A mower's hood has a large air opening across a fold, where its front meets its top slope at 31°. The opening needs a grid that keeps out twigs and stones of 15 mm with at least 60% of its pattern open.

Widths are half widths from the centre line; lengths run along the hood from the fold.
- Under the opening's edge runs a round bar of 8 mm. Its centre line passes 111 wide at 51 down the front, 148 at the fold and 194 at 265 up the slope, where the bar ends. The opening itself runs on to 320 up the slope and is 203 wide there. The grid is fixed beneath it, 9.5 mm below the hood's outer faces.
- A cowl fills the middle. Its front end lies about 27 up the slope. Its edge runs from about 75 wide at 62 up the slope to about 175 at 298, just above the grid, and on to about 184 at 320. Under the cowl, the air path must stay open.

It has to bear a hand's push. One per mower, 400 a year.

A honeycomb gives the most air for a given web. Hexagons 13 mm across flats at 16 mm pitch leave 3 mm webs and (13/16)² = 66% open in the pattern, and a 15 mm stone stays out.

The grid is laser-cut from 1.5 mm DC01 and bent once, by the hood's own 31°, so it lies flat against the bar on both faces. One row of cells straddles the bend and keeps the pattern unbroken.

The outer edge reaches 156 mm at the fold and 208 mm at the top, past the bar's centre line all the way, which gives the welds a footing. A margin without holes runs along the edge.

The middle is cut away in a wide V, from 40 mm at 62 up the slope to 171 mm at 325. The remaining arms still lap under the cowl's edge, so no gap shows, and the air below the cowl passes freely. It is powder coated after welding.

The arms run on to 325, 5 mm past the opening's end. Arms that end at 298 leave a hole of about 20 x 20 mm on each side, between the cowl and the opening's edge, and a 15 mm stone falls through. At the arms' ends only the bar's height of 8 mm stays open between grid and hood.

The bar ends at 265, which leaves the last 60 mm of each arm without support under a hand's push. The bar's designer is asked to run it on at the same slant to 320, where its centre line passes about 204 wide. The arms are drawn to lie on it there.

The part in CadQuery (millimetres):

```python
"""Vent mesh, drawn in its place on the mower: x to the left, y aft, z up from the ground. The hood's fold, from which the brief counts, lies at y = -346, z = 517."""

import math
import cadquery as cq

SKIN = 1.5
HOOD = [(-457, 405), (-346, 517), (-20, 602)]
VENT_FRONT, VENT_X, VENT_END, RIM_D = 50, (110, 146, 203), 320, 8  # along the hood from its first fold
HEX_AF, HEX_PITCH = 13, 16
LEFT = (1, 0, 0)


def symmetric(half):
    """A closed outline from its half at positive x."""
    return [*half, *((-x, y) for x, y in reversed(half))]


def within(points, spot, margin):
    """Whether the spot lies inside the outline, by the margin."""
    inside, (x, y) = False, spot
    for (ax, ay), (bx, by) in zip(points, [*points[1:], points[0]]):
        share = min(max(((x - ax) * (bx - ax) + (y - ay) * (by - ay)) / ((bx - ax) ** 2 + (by - ay) ** 2), 0), 1)
        if math.hypot(x - ax - share * (bx - ax), y - ay - share * (by - ay)) < margin:
            return False
        inside ^= (ay > y) != (by > y) and x < ax + (y - ay) * (bx - ax) / (by - ay)
    return inside


def field(points, pitch, margin):
    """Centres of staggered holes inside an outline."""
    row, (xs, ys) = round(pitch * math.sqrt(3) / 2, 1), zip(*points)
    spots = [((i + j % 2 / 2) * pitch, j * row) for j in range(int(min(ys) // row), int(max(ys) // row) + 1) for i in range(int(min(xs) // pitch), int(max(xs) // pitch) + 1)]
    return [s for s in spots if within(points, s, margin)]


def along(a, b, y):
    """The point at y on the line from a to b."""
    return a[0] + (b[0] - a[0]) * (y - a[1]) / (b[1] - a[1]), y


# the hood's two facets, and the fold between them at the mesh's depth
steep, gentle = (math.atan2(bz - az, by - ay) for (ay, az), (by, bz) in zip(HOOD, HOOD[1:]))
normals = [cq.Vector(0, -math.sin(tilt), math.cos(tilt)) for tilt in (steep, gentle)]
depth = SKIN + RIM_D
fold = cq.Vector(0, *HOOD[1]) - (normals[0] + normals[1]) * (depth / (1 + normals[0].dot(normals[1])))
front, slope = (cq.Plane(origin=fold, xDir=LEFT, normal=normal) for normal in normals)

nose, knee, end = (VENT_X[0] + 5, -VENT_FRONT - 6), (VENT_X[1] + 10, 0), (VENT_X[2] + 5, VENT_END + 5)
arms = [end, (VENT_X[2] - 32, VENT_END + 5), (40, 62)]  # the arms run on past the opening's end
whole = symmetric([nose, knee, *arms])

# bent sheet: each facet gives up its share of the bend
bend = steep - gentle
setback = 2 * SKIN * math.tan(bend / 2)
low_edge, high_edge = along(nose, knee, -setback), along(knee, end, setback)
low = cq.Workplane(front).polyline(symmetric([nose, low_edge])).close().extrude(-SKIN)
high = cq.Workplane(slope).polyline(symmetric([high_edge, *arms])).close().extrude(-SKIN)
corner = (
    cq.Workplane(cq.Plane(origin=front.toWorldCoords((0, -setback)), xDir=LEFT, normal=front.yDir))
    .center(0, SKIN / 2)
    .rect(2 * low_edge[0], SKIN)
    .revolve(math.degrees(bend), (0, 1.5 * SKIN), (-1, 1.5 * SKIN))
)
mesh = low.union(corner, tol=1e-4).union(high, tol=1e-4)

tip, flat = HEX_AF / math.sqrt(3), HEX_AF / 2
for plane, way in ((front, -1), (slope, 1)):
    cells = cq.Workplane(plane).workplane(offset=1)
    for x, y in field(whole, HEX_PITCH, tip + 2):
        back = [(flat, -tip / 2), (0, -tip), (-flat, -tip / 2)] if y else [(flat, -0.5), (-flat, -0.5)]  # one row straddles the fold
        if y * way >= 0:
            cells = cells.polyline([(x + u, y + way * v) for u, v in [(-flat, tip / 2), (0, tip), (flat, tip / 2), *back]]).close()
    mesh = mesh.cut(cells.extrude(-4))

result = mesh
```
